One steel shaft across the back of a three-pole switch turns all its cranks. Positions are from the middle of the switch.

- Handle: removable, at the right, on a 12 mm round end with a flat, 10 mm across. It covers the last 20 mm, up to 165 mm right. Closed, the flat faces forward and 45 degrees down.
- Torque: 45 N m either way, over 95 degrees of travel.
- Bearings: 2 mm steel plates with 12.2 mm holes, inner faces 115 mm left and right. Moulded hooks back the shaft in the middle and 80 mm to each side.
- Levers: flat steel cranks in pairs, 40 mm left and right, and a stop arm from 111 to 114 mm right. All have 12.2 mm holes and are joined to the shaft for good.
- If the middle pole jams, each crank pair takes 1.85 kN; an outer pole can put 5.5 kN on one pair.
- End play: 0.3 mm each way, because live copper is close to the cranks.
- Dry cabinet, 10,000 a year.

Torque decides this part. At 45 N m, a plain 12 mm round sees 16 x 45,000 / (π x 12³) = 133 MPa in shear. The handle's flat, milled 2 mm deep, raises that to an estimated 200 MPa. This is close to the shear yield of S355, so the end needs a proof test.

S355 is chosen because it also welds well, and the levers are welded on. Bright bar already has the right diameter, so only ends and grooves are turned. With no shoulders, every lever slides on from an end.

Two clips beside the left bearing plate, one on each face, locate the shaft with 0.3 mm of play. Their grooves are 9 mm across and would see 314 MPa under full torque, so they sit at the end that carries none. A third groove lies near the handle's end.

A jam in the middle pole adds 1,850 N x 80 mm / 4 = 37 N m of bending, or 218 MPa; 5.5 kN would exceed the yield, so a jam must not be forced.

CAD program (FreeCAD, mm):

```python
"""Shaft."""

import FreeCAD as App
import Part
from FreeCAD import Vector

PITCH = 80
BASE_W = 60
BARRIER_T = 5
SIDE_T = 2
BARRIER_X = PITCH + BASE_W / 2
SIDE_X = BARRIER_X + BARRIER_T
FOOT_X = SIDE_X + SIDE_T
SHAFT_D, SHAFT_LEFT, SHAFT_RIGHT, SHAFT_CHAMFER = 12, -123, 165, 1
FLAT_L = 20
FLAT_DEPTH = 2
SHAFT_CLIP = (9, 18.5, 1.1)
CLIP_GROOVE, END_PLAY = SHAFT_CLIP[2] + 0.05, 0.3
CLIPS_X = (-FOOT_X - END_PLAY - CLIP_GROOVE, END_PLAY - SIDE_X)  # both at the end that carries no torque
GROOVES = [*[(x, CLIP_GROOVE) for x in CLIPS_X], (SHAFT_RIGHT - 6, 2.5)]  # start, width

shaft = Part.makeCylinder(SHAFT_D / 2, SHAFT_RIGHT - SHAFT_LEFT, Vector(0, 0, SHAFT_LEFT))
shaft = shaft.makeChamfer(SHAFT_CHAMFER, [e for e in shaft.Edges if isinstance(e.Curve, Part.Circle)])
for start, width in GROOVES:
    base = Vector(0, 0, start)
    ring = Part.makeCylinder(SHAFT_D, width, base).cut(Part.makeCylinder(SHAFT_CLIP[0] / 2, width, base))
    shaft = shaft.cut(ring)
flat = Part.makeBox(
    SHAFT_D, SHAFT_D, FLAT_L, Vector(FLAT_DEPTH - 1.5 * SHAFT_D, -SHAFT_D / 2, SHAFT_RIGHT - FLAT_L)
)
shaft = shaft.cut(flat)

result = shaft
Part.show(result)
```
